The steel skid under our 1.1 t generator set needs a cross piece near each end. It closes the frame below the deck and ties the lifting plates to the side rails. One design serves both ends, so we need 800 a year.

Heights are from the skid's underside, lengths from its end.

- Side rails: channels open outward, 180 high, inner faces 810 apart. Below a height of 140 they start at 100; above it they run on to the end.
- Deck: underside at 176.6, flat over a width of 795 between its side folds.
- Lifting plates: upright and lengthwise, inner faces 884 apart. Each has a 50 mm hole, 62 in and 62 up, and takes 3 kN upward.

Keep the first 95 free for shackles. Beyond 102, stay below 160 and short of 410. The skid stands in the rain, and hands reach this piece when slinging.

The crane pulls at plates 884 apart, but the rails' inner faces are only 810 apart, so this piece has to bridge the step. I use an angle, laser-cut and folded from 3.42 mm S235, which welds to all its neighbours.

The web is 176.6 high, so it meets the deck's underside, and 795 wide, so it stays between the deck's folds. Two ears widen it to 884. They lie across the rails' cut ends and touch the lifting plates. They run from 10 to 140 up: above the angle's own bend, and below the part of the rails that runs on.

The 45 mm lower flange stiffens the bottom edge. It points inward, which leaves 96.6 free in front for a shackle. The cut edges are broken by 0.3 for the hands that meet them.

The model, in OpenSCAD:

```openscad
// End member. Closes the skid under the deck; its ears tie the lifting plates to the rails.
// x runs inward from the web's outer face, which lies 96.6 from the skid's end; z = 0 is the skid's underside.

$fn = 96;

PLATE = 3.42;
PLATE_R = 4;
THICK = 7.94;
EDGE_BREAK = 0.3;  // cut edges that a hand meets outside are brushed before coating
WIDTH = 900;
HALF = WIDTH / 2;
SKID_H = 180;
RAIL_W = 45;
WEB_Y = HALF - RAIL_W;
OVERHANG_H = 140;

BEND = PLATE_R + PLATE;  // outside radius
FOLD_W = 2 * (WEB_Y - BEND);
eps = 0.01;

// Upright flat sheet between two heights, with its rims broken.
// A low break of 0 leaves the bottom rim square, where the sheet runs into a bend.
module sheet(width, low, high, low_break = EDGE_BREAK) {
    hull() {
        translate([EDGE_BREAK, -width / 2, low])
            cube([PLATE - 2 * EDGE_BREAK, width, high - low]);
        translate([0, -width / 2 + EDGE_BREAK, low + low_break])
            cube([PLATE, width - 2 * EDGE_BREAK, high - low - low_break - EDGE_BREAK]);
    }
}

// Quarter bend between the upright and the foot, with its end rims broken.
module bend(width) {
    translate([BEND, 0, BEND])
        rotate([90, 0, 0])
            rotate([0, 0, 180])
                rotate_extrude(angle = 90)
                    hull() {
                        translate([PLATE_R + EDGE_BREAK, -width / 2])
                            square([PLATE - 2 * EDGE_BREAK, width]);
                        translate([PLATE_R, -width / 2 + EDGE_BREAK])
                            square([PLATE, width - 2 * EDGE_BREAK]);
                    }
}

union() {
    // folded sheet: upright, bend and foot
    sheet(FOLD_W, BEND - eps, SKID_H - PLATE, 0);
    bend(FOLD_W);
    mirror([1, 0, -1])
        sheet(FOLD_W, BEND - eps, RAIL_W, 0);

    // ears
    sheet(WIDTH - 2 * THICK, 10, OVERHANG_H);
}
```
